A rolling robot has a frame of stiff compression members held apart by stretched cords. This part is one such member.

- A hub sits on each end, with a 10.4 mm bore, 20 mm deep. The floors of the two bores are 284 mm apart.
- The load acts at the feet, 364 mm apart: up to 620 N of compression.
- Each hub is held by a 2.9 mm tapping screw, 130 mm from the middle.
- A valve rack with a 10.4 mm bore slides over the part and is held by the same size of screw, 44 mm from the middle.
- On one member, a board holder is screwed on 84 mm from the middle, on the side away from the rack's screw.
- All screws come in from the same side.
- Dry indoor use. Thirty a year, all alike.

Buckling decides the section. A 10 mm tube with a 1 mm wall slides into the 10.4 mm bores and has a second moment of 290 mm⁴. Over the full 364 mm between the feet it buckles at π² × 69,000 × 290 / 364² = 1,490 N, 2.4 times the load. In 6061-T6 it weighs about 22 g.

Carbon tube would be lighter, but a tapping screw can form a thread in an aluminium wall, and that saves inserts.

The tube is sawn to 284 mm, so that it reaches the floors of both hubs. Four 2.3 mm pilot holes go through one wall only, in one line, so a simple drill jig places them all. They lie at −130, −84, +44 and +130 mm from the middle. Every tube gets the hole at −84 mm, though only one uses it, so there is one part to stock.

CAD program (FreeCAD, mm):

```python
"""Strut."""

import FreeCAD as App
import Part
from FreeCAD import Vector

SPAN = 364  # foot to foot along a strut
FRAME_PILOT = 2.3
TUBE_D, TUBE_WALL = 10, 1
SOCKET_TOP = -40
HUB_SCREW_Z = -52
TUBE_L = SPAN + 2 * SOCKET_TOP
RACK_SCREW_Z = 44
HOLDER_Z = -84


def radial(z, radius):
    """Seat of a screw that goes into the strut's wall."""
    return Vector(radius, 0, z)


STRUT_HOLES = (-SPAN / 2 - HUB_SCREW_Z, HOLDER_Z, RACK_SCREW_Z, SPAN / 2 + HUB_SCREW_Z)  # the second is used on one strut only

base = Vector(0, 0, -TUBE_L / 2)
strut = Part.makeCylinder(TUBE_D / 2, TUBE_L, base)
strut = strut.cut(Part.makeCylinder(TUBE_D / 2 - TUBE_WALL, TUBE_L, base))
for z in STRUT_HOLES:
    strut = strut.cut(Part.makeCylinder(FRAME_PILOT / 2, TUBE_D, radial(z, 0), Vector(1, 0, 0)))

result = strut
Part.show(result)
```
